Needed: the lower cover of a small servo, 5,000 a year. It houses the circuit board and the foot of the motor, and takes heat from the motor's driver chip. Depths are from the seam with the body above, X from the middle of the case.

- Outline 35.5 × 15 mm, at most 7 mm deep.
- Motor: 15 mm across at X -8.4, reaching 2.9 mm down.
- Board: X -12.8 to 13.2, 11.1 mm wide, underside 3.8 mm down, with a plug below it to 5.2 mm. A soft pad under it must be squeezed to 1.7 mm.
- Two ledges of the body, 11.92 mm over their outer faces, locate this cover.
- Four M1.6 × 20 screws at (±16.1, ±5.85), heads 3.2 mm across and 1.3 mm high, tips 17 to 18 mm above the seam. The heads may not stand proud of the underside.
- Lead grommet: neck 5.4 × 3.2 mm round 1.2 mm cores, to be squeezed to 2.8 mm high, centred on the seam at the +X end.

Heat and thin walls point to aluminium. It is milled from 6061-T6 bar in two set-ups and clear anodised.

The pocket's floor lies 5.5 mm below the seam, which squeezes the pad to 1.7 mm under the board. The floor itself is 0.8 mm thick. The pocket is 12 mm wide, so the body's ledges locate the cover with 0.04 mm of play a side.

The motor is as wide as the cover. Its 15.04 mm bore breaks through both sides, and 4.4 mm windows take away the feather edges.

The four corners are milled off below the screw heads, leaving ears 2.3 mm thick. The heads end 2.7 mm above the underside, and the 20 mm screws reach 17.7 mm above the seam. The reliefs have a 1.7 mm radius round 3.2 mm heads, and at the +X end the pocket curves round them to keep 0.8 mm of wall. At the other end the motor's bore leaves only 0.45 mm beside them, over 1 mm of height, between thicker wall below and the ear above.

The part in CadQuery (millimetres):

```python
"""Bottom cover. Z runs up from its underside, so the seam is at 6.3."""

import cadquery as cq

LENGTH = 35.5
WIDTH = 15
CORNER_R = 1
LOWER_SEAM = 6.3
WALL = 0.9
LEAD_IN = 0.3
SCREW_X, SCREW_Y = 16.1, 5.85
CASE_SCREWS = [(sx * SCREW_X, sy * SCREW_Y) for sx in (-1, 1) for sy in (-1, 1)]
M16_CLEAR = 1.8
MOTOR_PINION, FIRST_WHEEL = (0.3, 9), (0.3, 35)  # module, teeth
LAST_PINION, OUTPUT_WHEEL = (0.4, 12), (0.4, 31)
pitch_r = lambda gear: gear[0] * gear[1] / 2
OUTPUT_X = 6.8
MIDDLE_X = OUTPUT_X - pitch_r(OUTPUT_WHEEL) - pitch_r(LAST_PINION)
MOTOR_X = MIDDLE_X - pitch_r(FIRST_WHEEL) - pitch_r(MOTOR_PINION)
MOTOR_D = 15
MOTOR_BORE, MOTOR_LEAD_IN = MOTOR_D + 0.04, 0.1
WINDOW_W, WINDOW_FOOT = 4.4, 3
EAR_Z, RELIEF_R, RELIEF_BLEND, BOTTOM_CHAMFER = 4, 1.7, 0.8, 0.2
FLOOR, TRAY_X, TRAY_W, TRAY_R = 0.8, -13.4, 12, 1.1
NOTCH_W, NOTCH_H = 5.4, 2.8  # closing the case squeezes the neck's rubber by a fifth onto the cores, which are also bonded in
level = lambda z: cq.Workplane("XY", origin=(0, 0, z))


def case_outline():
    return cq.Sketch().rect(LENGTH, WIDTH).vertices().fillet(CORNER_R).reset()


def board_tray():
    """The bottom cover's pocket."""
    end = LENGTH / 2 - WALL
    return (
        cq.Sketch()
        .push([((TRAY_X + end) / 2, 0)])
        .rect(end - TRAY_X, TRAY_W)
        .reset()
        .push(CASE_SCREWS)
        .circle(RELIEF_R + FLOOR, mode="s")
        .reset()
        .vertices()
        .fillet(TRAY_R)
        .reset()
    )


def sole_outline():
    """The bottom cover below its ears, with the corners relieved for the screw heads."""
    inner = cq.selectors.BoxSelector((-SCREW_X, -SCREW_Y, -1), (SCREW_X, SCREW_Y, 1))
    outer = -cq.selectors.BoxSelector((-SCREW_X - 1, -SCREW_Y - 1, -1), (SCREW_X + 1, SCREW_Y + 1, 1))
    return (
        cq.Sketch()
        .rect(LENGTH, WIDTH)
        .rarray(2 * (SCREW_X + RELIEF_R), 2 * (SCREW_Y + RELIEF_R), 2, 2)
        .rect(4 * RELIEF_R, 4 * RELIEF_R, mode="s")
        .reset()
        .vertices(inner)
        .fillet(RELIEF_R)
        .reset()
        .vertices(outer)
        .fillet(RELIEF_BLEND)
        .reset()
    )


def cable_notch():
    """Half of it lies in the body above and half in this cover."""
    return (
        cq.Workplane("YZ", origin=(LENGTH / 2, 0, LOWER_SEAM))
        .rect(NOTCH_W, NOTCH_H)
        .extrude(-2 * WALL)
    )


cover = (
    level(0)
    .placeSketch(sole_outline())
    .extrude(EAR_Z)
    .faces("<Z")
    .edges()
    .chamfer(BOTTOM_CHAMFER)
    .union(level(EAR_Z).placeSketch(case_outline()).extrude(LOWER_SEAM - EAR_Z))
    .cut(level(FLOOR).placeSketch(board_tray()).extrude(LOWER_SEAM))
)
tray_rim = cover.faces(">Z").val().innerWires()[0]
cover = cover.newObject(tray_rim.Edges()).chamfer(LEAD_IN)

motor_lead_in = cq.Solid.makeCone(
    MOTOR_BORE / 2,
    MOTOR_BORE / 2 + MOTOR_LEAD_IN,
    MOTOR_LEAD_IN,
    pnt=cq.Vector(MOTOR_X, 0, LOWER_SEAM - MOTOR_LEAD_IN),
)
cover = (
    cover.cut(cq.Workplane(obj=motor_lead_in))
    .cut(level(WINDOW_FOOT).center(MOTOR_X, 0).circle(MOTOR_BORE / 2).extrude(LOWER_SEAM))
    .cut(level(WINDOW_FOOT).center(MOTOR_X, 0).rect(WINDOW_W, 2 * WIDTH).extrude(LOWER_SEAM))
    .cut(cable_notch())
    .copyWorkplane(level(LOWER_SEAM))
    .pushPoints(CASE_SCREWS)
    .hole(M16_CLEAR)
)

result = cover
```
